Sheets of this kind, stacked 62 mm long, form the wound iron of a three-phase stepper motor and also its outer wall. Sizes in mm from the shaft's axis.

- Rotor: 33.8 across, 50 teeth 0.90 wide at the tip, running with a 0.10 gap; 2 N m holding torque.
- Winding: six coils of 0.45 wire, opposite ones paired, slot middles at 0°, 60° and so on. The winding needle needs a 2 wide way in from the bore. Liners of film 0.25 thick part the coils from the iron.
- End insulators: tongues between radii 24.9 and 25.8, 4 wide at 60° and 120°, 2.5 wide at 240° and 300°.
- End bells: 57.15 square, with hubs of 33.98 that centre in the bore.
- Four M3 screws pass at (-16, 26) and every 90°.
- Mounting bolts with 7 wide heads lie at 23.55 from both centre lines.
- The sheets must hold together before clamping.
- One flat end sheet closes each stack. It has 2 wide holes right through for the last pegs, so none stands out against the end bell.

The yearly need is 2.46 million.

At millions a year the sheet is stamped, from 0.5 mm electrical steel with an insulating coat that keeps eddy currents within each sheet.

The bore is 34 mm once the finished stack is honed, so the die cuts it a few hundredths smaller. Six poles 10 mm wide carry eight teeth each, as wide as the rotor's. Their pitch is 7.05° against the rotor's 7.2°. Over eight teeth that spreads them by 1.2°, a sixth of a pitch, which cancels the sixth harmonic of the detent torque. The slot mouths that remain are 2.3 mm wide, enough for the needle.

The slots reach out to radius 24.8, which leaves at least 3.6 mm between them and the sheet's outline. The corners are cut back to 18.8 mm from the centre lines, so a bolt head clears by 1.25 mm. Notches behind four slots take the insulators' tongues with 0.05 mm of play.

Four half-sheared pegs, 2 mm across and 0.25 mm high, press into the next sheet. They sit in the wide iron beside the corners, outside the slots.

The model, in build123d:

```python
"""Stator lamination."""

import functools
import math
from build123d import *

FRAME = 57.15
HALF = FRAME / 2
RELIEF, RELIEF_R, CORNER_R = 18.8, 4.5, 2
GROOVE_PITCH, GROOVE_W, GROOVE_DEPTH = 21, 2.4, 0.4
TIE_X = -16
TIE_Y = 26
TIE_HOLE_D = 3.2
SHEET = 0.5
POLES, POLE_W, BORE_D, SHOE_R, YOKE_R, SLOT_CORNER_R = 6, 10, 34, 19.2, 24.8, 0.8
POLE_TEETH, POLE_TOOTH_PITCH, TOOTH_W, TOOTH_H = 8, 7.05, 0.86, 0.8
LOCK_D, LOCK_H, LOCK_PRESS = 2, 0.25, 0.02
STATOR_LOCK = (15, 25)
WINDOW_PLAY = 0.1
RIM_BORE_R = YOKE_R + WINDOW_PLAY
TONGUES = ((60, 4), (120, 4), (240, 2.5), (300, 2.5))  # angle and width: an insulator fits one way only
TONGUE_T = 0.9
TONGUE_PLAY = 0.05
UP = (Align.CENTER, Align.CENTER, Align.MIN)


def turned(point, angle):
    """A point of the XY plane, turned about the shaft."""
    c, s = math.cos(math.radians(angle)), math.sin(math.radians(angle))
    return (point[0] * c - point[1] * s, point[0] * s + point[1] * c)


QUARTERS = (0, 90, 180, 270)
SLOT_ANGLES = [k * 360 / POLES for k in range(POLES)]
POLE_ANGLES = [a + 180 / POLES for a in SLOT_ANGLES]
TIES = [turned((TIE_X, TIE_Y), a) for a in QUARTERS]
STATOR_LOCKS = [turned(STATOR_LOCK, a) for a in QUARTERS]


def body_outline(inset=0, corner=CORNER_R):
    """The square with its corners relieved for the mounting bolts."""
    side, relief = HALF - inset, RELIEF - inset
    corners = [turned(p, a) for a in QUARTERS for p in ((side, relief), (relief, relief), (relief, side))]
    with BuildSketch() as outline:
        with BuildLine():
            FilletPolyline(corners, radius=[corner, RELIEF_R + inset, corner] * 4, close=True)
        make_face()
    return outline.sketch


def slot_windows(inset=0):
    """The six winding slots, drawn in from the iron by inset."""
    with BuildSketch() as slots:
        Circle(YOKE_R - inset)
        Circle(SHOE_R + inset, mode=Mode.SUBTRACT)
        with PolarLocations(HALF / 2, POLES, POLE_ANGLES[0]):
            Rectangle(HALF, POLE_W + 2 * inset, mode=Mode.SUBTRACT)
        fillet(slots.vertices(), SLOT_CORNER_R - inset)
    return slots.sketch


def tongues(play=0, inward=0):
    """The four tongues by which an insulator sits in notches at the back of the slots, behind the liners."""
    depth = TONGUE_T + play + inward
    with BuildSketch() as sketch:
        for angle, width in TONGUES:
            with Locations(Location(turned((RIM_BORE_R - inward + depth / 2, 0), angle), angle)):
                RectangleRounded(depth, width + 2 * play, 0.25 + play)
    return sketch.sketch


@functools.cache
def stator_slots():
    with BuildSketch() as slots:
        add(slot_windows())
        add(tongues(TONGUE_PLAY, inward=1))
    return slots.sketch


def tooth_gap(radius, pitch, depth):
    """The gap between two teeth whose tips lie on the radius; depth runs outward, or inward if negative.

    It narrows from a mouth drawn short of the tips, so a tooth between two gaps is 0.04 wider there than TOOTH_W.
    """
    mouth = radius * math.radians(pitch) - TOOTH_W
    return [(radius - depth / 4, -mouth / 2), (radius + depth, -mouth / 2 + 0.1), (radius + depth, mouth / 2 - 0.1), (radius - depth / 4, mouth / 2)]


@functools.cache
def stator_bore(diameter=BORE_D):
    """The bore with its tooth gaps and the six slot mouths."""
    shoe_arc = (POLE_TEETH - 1) * POLE_TOOTH_PITCH + math.degrees(TOOTH_W / (BORE_D / 2))
    mouth = BORE_D * math.sin(math.radians(360 / POLES - shoe_arc) / 2)
    gaps = [pole + (k + 1 - POLE_TEETH / 2) * POLE_TOOTH_PITCH for pole in POLE_ANGLES for k in range(POLE_TEETH - 1)]
    with BuildSketch() as bore:
        Circle(diameter / 2)
        with Locations([Rot(0, 0, angle) for angle in gaps]):
            Polygon(*tooth_gap(BORE_D / 2, POLE_TOOTH_PITCH, TOOTH_H), align=None)
        with PolarLocations(SHOE_R - 1, POLES):
            Rectangle(4, mouth)
    return bore.sketch


@functools.cache
def stator_outline():
    with BuildSketch() as outline:
        add(body_outline())
        with PolarLocations(HALF, 4):
            with Locations((0, GROOVE_PITCH / 2), (0, -GROOVE_PITCH / 2)):
                Polygon((0, -GROOVE_W / 2), (0, GROOVE_W / 2), (-GROOVE_DEPTH, GROOVE_W / 2 - GROOVE_DEPTH), (-GROOVE_DEPTH, GROOVE_DEPTH - GROOVE_W / 2), align=None, mode=Mode.SUBTRACT)
    return outline.sketch


@functools.cache
def stator_face():
    with BuildSketch() as face:
        add(stator_outline())
        add(stator_slots(), mode=Mode.SUBTRACT)
        add(stator_bore(), mode=Mode.SUBTRACT)
        with Locations(TIES):
            Circle(TIE_HOLE_D / 2, mode=Mode.SUBTRACT)
    return face.sketch


face = stator_face()
locks = STATOR_LOCKS
last = False

with BuildPart() as sheet:
    extrude(face, SHEET, dir=(0, 0, 1))
    with Locations(locks):
        Cylinder(LOCK_D / 2, SHEET if last else LOCK_H, align=UP, mode=Mode.SUBTRACT)
    if not last:
        with Locations([(x, y, SHEET) for x, y in locks]):
            Cylinder((LOCK_D + LOCK_PRESS) / 2, LOCK_H, align=UP)

result = sheet.part
```
